We build 400 load ports a year, and each lift needs a stop at the top and one at the bottom of its travel. One block should serve both places: 800 a year.

Each block stands on a vertical aluminium plate, 14 mm thick. It holds an M8 stop bolt with a 6 mm high head, and an M8 x 1 proximity switch. Both face the edge of the carriage, which is 12 mm thick with its middle 30 mm off the plate, and both are set and locked with nuts 13 mm across flats.

Measure from the plane where carriage and bolt meet, and from a line 96 mm beside the port's middle. The carriage's edge ends 20 mm outboard of that line. At the top, a cylinder bracket begins 30 mm outboard. A guide rail on the plate runs up to 7 mm past the meeting plane.

At the top the lift presses with 338 N less 118 N of weight; at the bottom with 208 N.

Bolt and switch go side by side into one plain block, 56 mm wide, 40 mm high and 12 mm thick, milled from 6061 and anodised. It starts 8 mm past the meeting plane. That clears the guide rail's end by at least 1 mm and leaves 2 mm behind the bolt's head for setting.

The two threads are 18 mm apart. Their nuts measure 15 mm over the corners, so they pass each other, and both bolt and switch still face the carriage's edge. The 12 mm thickness gives the bolt one and a half diameters of thread.

Two M5 screws, 44 mm apart, run down through the full height into the plate, so the block needs no foot. The top stop takes 220 N at 30 mm. If the block tips about its edge, 6 mm from the screws, they pull 220 x 30/6 = 1,100 N together. The one nearer the bolt takes about 775 N of it, which an M5 screw bears easily.

The model, in build123d:

```python
"""Lift stop block."""

from typing import NamedTuple
from build123d import *

X, Y, Z = Vector(1, 0, 0), Vector(0, 1, 0), Vector(0, 0, 1)
CAP = "ISO4762"
SUNK = "ISO10642"
CLEARANCE = {2: 2.4, 2.5: 2.9, 3: 3.4, 4: 4.5, 5: 5.5, 6: 6.6, 8: 9}
COUNTERBORE = {3: 6, 4: 8, 5: 9.5, 6: 11}
LEAD_IN = 0.5  # chamfer at the mouth of a seat


def frame(origin, z, x):
    """A place whose z and x axes point the given ways."""
    return Location(Plane(origin, x_dir=x, z_dir=z))


def spots(way, level, pairs):
    """Places on a face square to an axis, their z along way; pairs are the other two coordinates."""
    if way.X:
        return [frame((level, y, z), way, Y) for y, z in pairs]
    if way.Y:
        return [frame((x, level, z), way, X) for x, z in pairs]
    return [frame((x, y, level), way, X) for x, y in pairs]


def grid(firsts, seconds):
    return [(a, b) for a in firsts for b in seconds]


def row(count, pitch, middle=0):
    return [middle + (k - (count - 1) / 2) * pitch for k in range(count)]


class Screws(NamedTuple):
    """The screws of one joint. Places lie on the parting face, z toward the heads; grip is the length above that face."""
    name: str
    norm: str
    d: float
    length: float
    grip: float
    places: list

    def at(self, *frames):
        return self._replace(places=[f * p for f in frames for p in self.places])


class Guide(NamedTuple):
    """A ball guide: the rail lies along x on z = 0."""
    rail_w: float
    rail_h: float
    length: float
    holes: int
    pitch: float
    height: float
    block_w: float
    block_l: float
    across: float
    along: float

    def rail_places(self):
        return spots(Z, 0, grid(row(self.holes, self.pitch), [0]))

    def block_places(self):
        return spots(Z, self.height, grid(row(2, self.along), row(2, self.across)))


LIFT_GUIDE = Guide(15, 12.5, 570, 10, 60, 24, 34, 57, 26, 26)
CARRIAGE_T = 12
LIFT_STOP_H = LIFT_GUIDE.height + CARRIAGE_T / 2
STOP_X = (8, 20)
STOP_W = 56
STOP_BOLT_Y = 9
STOP_CROWN = 10
STOP_PLACES = spots(Z, 0, grid([sum(STOP_X) / 2], row(2, 44)))
LIFT_STOP_SCREWS = Screws("Lift stop screw", CAP, 5, 50, LIFT_STOP_H + STOP_CROWN, STOP_PLACES)


def rect(u, v, radius=0, mode=Mode.ADD):
    """In a sketch: the rectangle between the two values of u and of v."""
    with Locations((sum(u) / 2, sum(v) / 2)):
        if radius:
            RectangleRounded(abs(u[1] - u[0]), abs(v[1] - v[0]), radius, mode=mode)
        else:
            Rectangle(abs(u[1] - u[0]), abs(v[1] - v[0]), mode=mode)


def span(size, middle=0):
    return (middle - size / 2, middle + size / 2)


def rod(d, z0, z1, places=(Pos(),), mode=Mode.ADD):
    """A round boss from z0 to z1 on the axis of each place."""
    with Locations(*[p * Pos(0, 0, (z0 + z1) / 2) for p in places]):
        Cylinder(d / 2, abs(z1 - z0), mode=mode)


def drill(d, z0, z1, places=(Pos(),)):
    rod(d, z0, z1, places, Mode.SUBTRACT)


def lead_in(d, places, size=LEAD_IN):
    """Chamfers the mouths of holes; z of each place points out of its hole."""
    with Locations(*places):
        Cone(d / 2, d / 2 + size, size, align=(Align.CENTER, Align.CENTER, Align.MAX), mode=Mode.SUBTRACT)


def clear(screws, through=0):
    """Clearance holes; countersunk for such heads, counterbored where the piece (through) is thicker than the grip."""
    d = CLEARANCE[screws.d]
    drill(d, 0, screws.grip, screws.places)
    if through:
        drill(COUNTERBORE[screws.d], screws.grip, through, screws.places)
    if screws.norm == SUNK:
        lead_in(d, [p * Pos(0, 0, screws.grip) for p in screws.places], (2.24 * screws.d - d) / 2)


axis_h = LIFT_STOP_H
screws = LIFT_STOP_SCREWS

with BuildPart() as stop:
    with BuildSketch(Plane.YZ.offset(STOP_X[0])):
        rect(span(STOP_W), (0, axis_h + STOP_CROWN))
        with Locations(*grid(row(2, 2 * STOP_BOLT_Y), [axis_h])):  # M8 for the stop bolt, M8 x 1 for the switch
            Circle(4, mode=Mode.SUBTRACT)
    extrude(amount=STOP_X[1] - STOP_X[0])
    clear(screws)

result = stop.part
```
